Left half of a camera housing that hangs under a quadcopter and tilts by hand, from level to 30° down. Datum: tilt axis on the seam with the right half; x left, y rearward, z up.

- Circuit board, 0.8 mm, in the seam; holes at y −19, z 14 and −3.3. The right half has 1.6 mm holes there.
- Its plug enters from above at y −12; its microSD card from below at y −8.
- Lens module: 8.5 mm square, y −30.1 to −25.6, axis z 9.7, 7 mm barrel ahead.
- Front cover, 35 x 39 mm outside and 0.9 mm thick, centred on the lens; back edge y −23, pilot at x 13.8, z 21.5. Its lower skirt has a window 4.55 to 6.6 mm ahead of that edge.
- Bracket cap: 19.1 mm bore from x 17.7 to 22.6, O-ring 16 x 1.5 mm, and a 1.6 mm rib on top, from x 21.2.

Falls of 1 m; 100,000 a year.

Splitting the housing on the craft's middle plane lets each half draw along the tilt axis, so round barrel and spigot need no slide. It is injection moulded in ABS, stiff enough for a snug pivot, with 1 mm walls.

The spigot runs at 18.8 mm in the 19.1 mm cap. Behind that it steps down to 16.7 mm for the O-ring, which is squeezed by about a sixth and keeps the setting. A notch in the spigot's end lets the bracket's rib travel 30° and then stops it.

Half of a square pocket holds the lens module with 0.05 mm of play and keeps the picture level. Two 3.1 mm bosses clamp the board and take the screws from the right half.

A flange closes the cover's back, with a slot for its screw. At the bottom a hook, 3 mm wide, snaps 0.4 mm into the skirt's window. Notches in the seam admit plug, card and fingernail.

The part in CadQuery (millimetres):

```python
"""Left camera half."""

import math
import cadquery as cq

DRAFT = 1
PILOT_D, CLEAR_D, BOSS_D = 1.1, 1.6, 3.1
CAMERA_PLUG = (3, 1.25, 5.5, 1.05, 4.45, 3.5, 2)
TILT = 30
CAMERA_WALL = 0.9
FACE, FACE_R, FACE_Y, FACE_Z, FACE_DEPTH = (35, 39), 5, -31, 9.7, 8
LENS_SEAT = 3.6
FACE_SCREW = (13.8, 21.5)  # x, z
HOOK_W = 3
HOOK_T = 1
HOOK_L = 6.6
HOOK_CATCH = 4.6
HOOK_BITE = 0.4
NECK_HALF = 11
NECK = ((0, 0, 9.3), (-9, 14, 5), (-22, 17, 2), (-22, -6, 2))
BARREL_R, BARREL_X, CAP_X = 10.5, 17.5, 23.5
JOURNAL_R = 9.4
JOURNAL_X = 19
ORING_SEAT_R = 8.35
STOP_W, STOP_X = 1.6, 21.2
CAMERA_SCREWS, CAMERA_BOARD_T = ((-19, 14), (-19, -3.3)), 0.8
CAMERA_LEAD_AT = (-12, 15.2)
CARD_Y, CARD_SLOT, CARD_SCOOP = -8, (12, 2.4), (8, 5)  # microSD, 11 x 15 x 1
LENS_BARREL_D, LENS_HOLDER, LENS_L, LENS_PLAY, LENS_LEDGE = 7, 8.5, 9, 0.05, 0.7  # M7 lens module


def tan(degrees):
    return math.tan(math.radians(degrees))


def polar(radius, degrees):
    return cq.Vector(radius * math.cos(math.radians(degrees)), radius * math.sin(math.radians(degrees)), 0)


def outline(wheels, inset=0.0, z=0.0):
    """A wire of arcs (x, y, radius), anticlockwise, and their common tangents."""
    rings = [(cq.Vector(x, y, z), r - inset) for x, y, r in wheels]
    following = rings[1:] + rings[:1]
    normals = [math.degrees(math.atan2((b - a).y, (b - a).x) - math.acos((ra - rb) / (b - a).Length)) for (a, ra), (b, rb) in zip(rings, following)]
    edges = []
    for k, ((a, ra), (b, rb)) in enumerate(zip(rings, following)):
        start, end = normals[k - 1], normals[k]
        sweep = (end - start) % 360
        edges.append(cq.Edge.makeThreePointArc(a + polar(ra, start), a + polar(ra, start + sweep / 2), a + polar(ra, end)))
        edges.append(cq.Edge.makeLine(a + polar(ra, end), b + polar(rb, end)))
    return cq.Wire.assembleEdges(edges)


def drafted(wheels, z0, z1, inset=0.0, draft=DRAFT):
    """That outline at z0, drawn to z1 and narrowing on the way."""
    return cq.Solid.makeLoft([outline(wheels, inset, z0), outline(wheels, inset + abs(z1 - z0) * tan(draft), z1)], True)


def post(d, z0, z1, draft=0.6):
    """A round post or core pin, d across at its free end z1 and wider at its root z0."""
    root = d / 2 + abs(z1 - z0) * tan(draft)
    cone = cq.Solid.makeCone(root, d / 2, abs(z1 - z0), cq.Vector(0, 0, z0), cq.Vector(0, 0, z1 - z0))
    return cq.Workplane(obj=cone).rotate((0, 0, 0), (0, 0, 1), 37)


def rib(x0, x1, y0, y1, z0, z1, draft=0.6):
    """A rib or block of that size at its free end z1, and wider at its root z0."""
    grow = abs(z1 - z0) * tan(draft)
    return (
        cq.Workplane("XY", origin=((x0 + x1) / 2, (y0 + y1) / 2, z0))
        .rect(x1 - x0 + 2 * grow, y1 - y0 + 2 * grow)
        .workplane(offset=z1 - z0)
        .rect(x1 - x0, y1 - y0)
        .loft(ruled=True)
    )


def block(x0, x1, y0, y1, z0, z1):
    return cq.Workplane("XY", origin=(x0, y0, z0)).box(x1 - x0, y1 - y0, z1 - z0, centered=False)


FLANGE_Y = FACE_Y + FACE_DEPTH  # the back of the face
HOLDER_Y = (FACE_Y - LENS_SEAT + LENS_L / 2, FACE_Y - LENS_SEAT + LENS_L)  # front and back of the lens's square holder


def camera_hull(inset):
    """Neck, barrel and spigot of the camera's left half, with the tilt axis along z; x and y stand for the product's y and z."""
    past = 1 if inset else 0
    end = CAP_X - CAMERA_WALL - 0.3 + past
    barrel = (
        cq.Workplane("XZ")
        .polyline([
            (0, -past), (BARREL_R + 0.2 - inset, -past), (BARREL_R - inset, BARREL_X - inset),
            (JOURNAL_R + 0.02 - inset, BARREL_X - inset), (JOURNAL_R - inset, JOURNAL_X - inset),
            (ORING_SEAT_R - inset, JOURNAL_X - inset), (ORING_SEAT_R - 0.06 - 1.1 * inset, end), (0, end),
        ])
        .close()
        .revolve(360, (0, 0, 0), (0, 1, 0))
    )
    neck = drafted(NECK, -past, NECK_HALF - inset, inset - past * tan(DRAFT))
    return cq.Workplane(obj=neck).union(barrel)


def lens_pocket(wall=0.0):
    """Half of the square pocket that holds and clocks the lens module."""
    half = LENS_HOLDER / 2 + LENS_PLAY + wall
    return rib(HOLDER_Y[0] - LENS_PLAY - wall, FLANGE_Y - 0.6 if wall else HOLDER_Y[1] + LENS_PLAY, FACE_Z - half, FACE_Z + half, 0 if wall else -1, half)


def lens_ways():
    """For the barrel ahead of the pocket, and the ribbon behind it."""
    half = LENS_HOLDER / 2 - LENS_LEDGE
    return [cq.Workplane("ZY", origin=(HOLDER_Y[0] + 0.5, FACE_Z, 0)).circle((LENS_BARREL_D + 0.3) / 2).extrude(2.5),
            rib(HOLDER_Y[1] - 0.5, FLANGE_Y + 1, FACE_Z - half, FACE_Z + half, -1, half)]


def seam_notches():
    """Ways through the left half for the lead's plug, the memory card and a finger nail."""
    (x, y), half = CAMERA_LEAD_AT, CAMERA_PLUG[2] / 2 + 0.3
    return [rib(x - half, x + half, y + 2, y + 7, -1, CAMERA_BOARD_T / 2 + CAMERA_PLUG[5] + 0.3),
            block(CARD_Y - CARD_SLOT[0] / 2, CARD_Y + CARD_SLOT[0] / 2, -BARREL_R - 1, -6.5, -1, CARD_SLOT[1]),
            rib(CARD_Y - CARD_SCOOP[0] / 2, CARD_Y + CARD_SCOOP[0] / 2, -BARREL_R - 1, -6.5, -1, CARD_SCOOP[1])]


w, board = CAMERA_WALL, CAMERA_BOARD_T / 2

# closes the back of the face
face_plane = cq.Workplane("ZY", origin=(FLANGE_Y, FACE_Z, 0))
plate = (
    face_plane.rect(FACE[0] - 2 * (w + 0.2), FACE[1] - 2 * (w + 0.2))
    .extrude(3, both=True)
    .edges("|X")
    .fillet(FACE_R - w - 0.2)
)
screw_slot = (
    face_plane.center(FACE_SCREW[0] + 5, FACE_SCREW[1] - FACE_Z)
    .slot2D(10 + CLEAR_D, CLEAR_D)
    .extrude(3, both=True)
)
flange = (
    cq.Workplane("XZ")
    .polyline([(FLANGE_Y - 1.25, 0), (FLANGE_Y + 0.05, 0), (FLANGE_Y - 0.1, FACE[0] / 2), (FLANGE_Y - 1.08, FACE[0] / 2)])
    .close()
    .extrude(FACE[1], both=True)
    .intersect(plate.cut(screw_slot))
)

half = camera_hull(0).union(flange).union(lens_pocket(w + 0.2))
for way in [camera_hull(w + 0.1), lens_pocket(), *lens_ways()]:
    half = half.cut(way)

# this hook snaps into the face's skirt
barb = -HOOK_BITE - 0.1
hook = (
    cq.Workplane("XY", origin=(FLANGE_Y, FACE_Z - FACE[1] / 2 + w + 0.25, 0))
    .polyline([(-0.5, 0), (-0.5, HOOK_T + 0.3), (-HOOK_L, HOOK_T), (-HOOK_L, 0.25), (-HOOK_CATCH - 0.3, barb), (-HOOK_CATCH, barb), (-HOOK_CATCH, 0)])
    .close()
    .extrude(HOOK_W)
)
half = half.union(hook)

for x, y in CAMERA_SCREWS:  # these bosses also clamp the board
    half = half.union(post(BOSS_D, NECK_HALF - w / 2, board).translate((x, y, 0)))
    half = half.cut(post(PILOT_D - 0.05, -1, board + 5).translate((x, y, 0)))

# The bracket's rib runs in this notch, which ends the tilt both ways
notch = (
    cq.Workplane("XY")
    .polyline([(0, 0), polar(BARREL_R, 90 - TILT).toTuple()[:2], (0, BARREL_R)])
    .close()
    .extrude(3)
)
stop = cq.Workplane("XY").box(STOP_W + 0.1, BARREL_R, 3, centered=(True, False, False))
for turn in (0, -TILT):
    notch = notch.union(stop.rotate((0, 0, 0), (0, 0, 1), turn))
half = half.cut(notch.translate((0, 0, STOP_X - 0.2)))

for way in seam_notches():
    half = half.cut(way)

result = half
```
